In a hydraulic rock hammer, the piston's hardened 85 mm stem runs from an oil chamber at up to 160 bar into a nitrogen chamber charged to 12 bar. This part holds the seals between the two, 40 a year. It sits in a 130 mm bore, 80 mm deep in the cylinder, and reaches into a 130 mm recess, 15 mm deep, in the gas head above, which must still close face to face on the cylinder. From the floor of the cylinder's bore, a drain to the return line opens at 22 mm. Available seals are 10 mm high U-cups and 6 mm buffer rings, both 7.5 mm deep, and O-rings of 4 mm. The stem strikes more than 500 times a minute.

The stem seals would wear fast if they faced the pulsing oil, so I drain the leakage before it reaches them. From the oil end, the bore has a drain groove at 18 mm, a buffer ring at 31 mm and two U-cups at 43 and 62 mm, one facing the oil and the other the gas. Two 6 mm holes lead from the drain groove to a ring outside, so the carrier can sit at any angle.

Three O-rings close the outside: one on each side of the drain, and one inside the gas head's recess. The carrier also centres the two blocks. At 94.7 mm it is 0.3 mm shorter than its 95 mm room, so they close on each other and not on it.

Ductile iron runs well beside a hardened stem, and comes as continuous-cast tube. Bore, outside and grooves are turned in one chucking, so they are true to each other. The bore is 85.1 mm, and the thinnest wall between inner and outer grooves is 11.8 mm.

CAD program (FreeCAD, mm):

```python
"""Upper seal carrier."""

import FreeCAD as App
import Part
from FreeCAD import Vector

seal_w, seal_h = 7.5, 10
SEAT_RING_DEEP = 3.2
SEAT_RING_W = 5.2
SEAT, CARRIER_SPIGOT, CARRIER_PLAY = 130, 15, 0.3  # the play lets the blocks close on each other
stem, deep, drain, buffer, seals, rings = 85, 80, 18, 31, (43, 62), (8, 31, 85)
BUFFER_RING_H = 6
DRAIN = 6
DRAIN_W = 8


def section(*points):
    """Half the section of a turned piece, as (diameter, z)."""
    corners = [Vector(d / 2, 0, z) for d, z in points]
    return Part.Face(Part.makePolygon(corners + corners[:1]))


def sleeve(outer, inner, length, lead=1, z=0):
    """Half the section of a ring whose edges are all broken."""
    top = z + length
    return section((inner + 2 * lead, z), (outer - 2 * lead, z), (outer, z + lead), (outer, top - lead), (outer - 2 * lead, top),
                   (inner + 2 * lead, top), (inner, top - lead), (inner, z + lead))


def band(outer, inner, z, width):
    """Half the section of a plain ring or groove."""
    return section((inner, z), (outer, z), (outer, z + width), (inner, z + width))


def revolve(profile):
    return profile.revolve(Vector(0, 0, 0), Vector(0, 0, 1), 360)


def carrier_holes():
    return [Part.makeCylinder(DRAIN / 2, (SEAT - stem) / 2, Vector(side * SEAT / 2, 0, drain + DRAIN_W / 2), Vector(-side, 0, 0))
            for side in (-1, 1)]


length = deep + CARRIER_SPIGOT - CARRIER_PLAY
carrier = revolve(sleeve(SEAT - 0.06, stem + 0.1, length))
for outer, inner in ((stem + 6, stem), (SEAT, SEAT - 6)):
    carrier = carrier.cut(revolve(band(outer, inner, drain, DRAIN_W)))
for z, width in ((buffer, BUFFER_RING_H + 0.3), *((z, seal_h + 1) for z in seals)):
    carrier = carrier.cut(revolve(band(stem + 2 * seal_w, stem, z, width)))
for z in rings:
    carrier = carrier.cut(revolve(band(SEAT, SEAT - 2 * SEAT_RING_DEEP, z, SEAT_RING_W)))
for hole in carrier_holes():
    carrier = carrier.cut(hole)

result = carrier
Part.show(result)
```
